This cover forms the door's half of a delivery robot's lower body, from a light ring at 260 mm above the floor, 237 mm in radius and 3 mm thick, up to the sill at 633 mm, where the upper covers have a radius of 206 mm and drop a tongue of 202.7 mm radius inside it; the other half meets it at the sides. The door, of 193 mm radius, turns behind it down to 517 mm, and a pile seal 5.4 mm high, stuck inside just under the sill over 41 degrees to each side, must press on the door by 1 to 2 mm. Flat rails at each side, 201.5 mm from the middle, have M3 threads 8 mm from the seam at 540 and 605 mm, and 3.1 mm pegs pass the seam at 520 mm; a 3 mm infrared pane of 200 mm outer radius, 137 x 57 mm with its top at 478 mm, sits in front of a camera. Luggage knocks it, it is wiped daily, and 2,000 are needed a year.

The seal decides the shape. To press on a 193 mm door by 1.4 mm, its back must lie at a radius of 197 mm, but the round body's inner face is at 203 mm under the sill. So a U-shaped panel is sunk to an outside radius of 200 mm, with a bevel round it.

Injection-moulded ABS, 3 mm thick, stands the knocks and brings all details with it. The half shell draws straight toward the door's side.

A tongue 2 mm thick drops 5 mm into the light ring with 0.3 mm of play, so the lower edge needs no screws. Two screws at each side pull flat pads against the rails; only their holes need slides in the mould. Half-round notches in the seam let the pegs pass.

The window's opening leaves a 2 mm gap round the pane. A ledge behind it overlaps the pane by 3 mm all round, for the adhesive.

The model, in build123d:

```python
"""Door side shell."""

import functools
import math
from build123d import *

WALL = 3
SEAM = 0.5
BODY_Z = 260
SILL_Z = 633
SHELL_TOP = 940
BODY = [(237, BODY_Z), (212, 430), (206, SILL_Z)]
SHELL_TOP_R = 205
PANEL_R = 200
TONGUE_T, TONGUE_H, TONGUE_PLAY = 2, 5, 0.3
U_INNER = [(0, 416), (39, 426.5), (74, 458), (104, 508), (125, 569), (136, SILL_Z), (141, 690)]  # x, height
U_OUTER = [(0, 363), (48, 375), (87, 410), (111, 455), (129, 510), (141, 570), (148, SILL_Z), (152, 690)]
WINDOW_TOP, WINDOW_TIP, WINDOW_BOTTOM, WINDOW_GAP = (51, 480), (71, 461), 419, 2
PEG_Z = (520, 645, 730)
PEG_NOTCH = 5
DOOR_R = 193
RAIL_X, SEAT_X, SHELL_SCREW_Y = 201.5, 206, 8
LOWER_SCREW_Z = (540, 605)
CLEAR = {3: 3.4, 4: 4.5, 5: 5.5, 6: 6.6}  # ISO 273 medium
FAR = 400


def sin(degrees):
    return math.sin(math.radians(degrees))


def cos(degrees):
    return math.cos(math.radians(degrees))


def polar(radius, bearing):
    return radius * sin(bearing), -radius * cos(bearing)


def grid(xs, ys):
    return [(x, y) for x in xs for y in ys]


def both(size, about=0):
    return about - size, about + size


def slab(x=(-FAR, FAR), y=(-FAR, FAR), z=(0, 1000)):
    """A block between limits."""
    return Solid.make_box(*(abs(b - a) for a, b in (x, y, z)), Plane((min(x), min(y), min(z))))


def drum(radius, z=(0, 1000)):
    """A cylinder about the robot's axis."""
    return Solid.make_cylinder(radius, z[1] - z[0], Plane((0, 0, z[0])))


def spun(*outline):
    """The solid of a half section (radius, height) about z."""
    return Solid.revolve(Face(Wire.make_polygon([(r, 0, z) for r, z in outline])), 360, Axis.Z)


def facing(bearing, radius, z):
    """A sketch plane that looks outward from the axis."""
    return Plane((*polar(radius, bearing), z), x_dir=(cos(bearing), sin(bearing), 0), z_dir=(*polar(1, bearing), 0))


def arc_radius(arc, z):
    """Radius at height z of a profile that is an arc through three points."""
    edge = Edge.make_three_point_arc(*arc)
    centre = edge.arc_center
    return centre.X + math.copysign(math.sqrt(edge.radius**2 - (z - centre.Y) ** 2), arc[1][0] - centre.X)


def body_radius(z):
    waist = BODY[-1][0]
    return arc_radius(BODY, z) if z < SILL_Z else waist + (SHELL_TOP_R - waist) * (z - SILL_Z) / (SHELL_TOP - SILL_Z)


def bevel(inner, outer, inset, closed=False):
    """The ruled face between two lines (bearing, radius, height) on the body, run on past both."""
    a, b = ([Vector(*polar(r - inset, bearing), z) for bearing, r, z in line] for line in (inner, outer))
    steps = [0]
    for p, q in zip(a, a[1:] + a[:closed]):
        steps.append(steps[-1] + (q - p).length)
    rails = [Edge.make_spline([p + (q - p) * f for p, q in zip(a, b)], parameters=steps, periodic=closed) for f in (-0.45, 1.4)]
    return Face.make_surface_from_curves(*rails)


def side_of(solid, face, point):
    """The part of a solid on that side of a face where the point lies."""
    return next(part for part in solid.split(face, keep=Keep.ALL) if part.is_inside(point))


@functools.cache
def body_form(inset, upper):
    """The plain round body, below or above the sill."""
    with BuildPart() as form:
        with BuildSketch(Plane.XZ):
            with BuildLine():
                if upper:
                    skin = Line((BODY[-1][0] - inset, SILL_Z), (SHELL_TOP_R - inset, SHELL_TOP))
                else:
                    skin = ThreePointArc(*[(r - inset, z) for r, z in BODY])
                Polyline(skin @ 1, (0, (skin @ 1).Y), (0, (skin @ 0).Y), skin @ 0)
            make_face()
        revolve(axis=Axis.Z)
    return form.part


@functools.cache
def door_side_form(inset):
    """The lower body with the U recess and its bevel."""
    lines = []
    for half, radius in ((U_INNER, lambda z: PANEL_R), (U_OUTER, body_radius)):
        curve = Edge.make_spline([Vector(-x, z) for x, z in half[:0:-1]] + [Vector(x, z) for x, z in half])
        points = [curve @ (k / 24) for k in range(25)]
        lines.append([(math.degrees(math.asin(p.X / radius(p.Y))), radius(p.Y), p.Y) for p in points])
    layer = (body_form(inset - 1, False) - drum(PANEL_R - inset)).solid()
    with BuildPart() as form:
        add(body_form(inset, False))
        add(side_of(layer, bevel(*lines, inset), (0, inset - PANEL_R - 1, 600)), mode=Mode.SUBTRACT)
    return form.part


def tongue(radius, z, gap=SEAM):
    """The lap under a shell's lower edge, which drops inside the piece below."""
    out = radius - WALL - TONGUE_PLAY
    return spun((out - TONGUE_T, z - TONGUE_H), (out - 0.5, z - TONGUE_H), (out, z - TONGUE_H + 1.5), (out, z + gap), (out + 1, z + gap), (out + 1, z + 6), (out - TONGUE_T, z + 2.5))


def rail_pad(side, way, z):
    """Flats inside and outside a shell, where a screw draws it to the side rail."""
    inside = slab((side * RAIL_X, side * (RAIL_X + 2)), (way * SEAM / 2, way * 26), both(7, z))
    return inside + slab((side * (RAIL_X + 2), side * SEAT_X), (way * SEAM / 2, way * 14), both(7, z))


def rail_hole(side, way, z):
    return Solid.make_cylinder(CLEAR[3] / 2 + 0.1, 100, Plane((side * RAIL_X, way * SHELL_SCREW_Y, z), z_dir=(side, 0, 0)))


def peg_notches(low, high):
    """Where the side strips' pegs pass the upright seams, between two heights."""
    return [Solid.make_cylinder(PEG_NOTCH / 2, 40, facing(bearing, DOOR_R, z)) for bearing in (90, -90) for z in PEG_Z if low < z < high]


def window_outline(inset=0):
    (top_x, top_z), (tip_x, tip_z) = WINDOW_TOP, WINDOW_TIP
    with BuildSketch(Plane.XZ.offset(150)) as outline:
        with BuildLine():
            FilletPolyline((-tip_x, tip_z), (-top_x, top_z), (top_x, top_z), (tip_x, tip_z), radius=12)
            ThreePointArc((tip_x, tip_z), (0, WINDOW_BOTTOM), (-tip_x, tip_z))
        make_face()
        if inset:
            offset(amount=-inset, kind=Kind.INTERSECTION)
    return outline.sketch


with BuildPart() as shell:
    add(door_side_form(0))
    add(door_side_form(WALL), mode=Mode.SUBTRACT)
    add(slab(y=(-FAR, -SEAM / 2), z=(BODY_Z + SEAM, SHELL_TOP)), mode=Mode.INTERSECT)
    add(tongue(*BODY[0]) & slab(y=(-FAR, -40)))
    extrude(window_outline(), amount=PANEL_R - 149, mode=Mode.SUBTRACT)
    behind = drum(PANEL_R - WALL) - drum(PANEL_R - WALL - 2)
    ledge = extrude(window_outline(-2) - window_outline(WINDOW_GAP + 3), amount=60, mode=Mode.PRIVATE)
    add(ledge & behind)  # the window is bonded to it all round
    add(peg_notches(BODY_Z, SILL_Z), mode=Mode.SUBTRACT)
    for side, z in grid((-1, 1), LOWER_SCREW_Z):
        add(rail_pad(side, -1, z))
        add(rail_hole(side, -1, z), mode=Mode.SUBTRACT)

result = shell.part
```
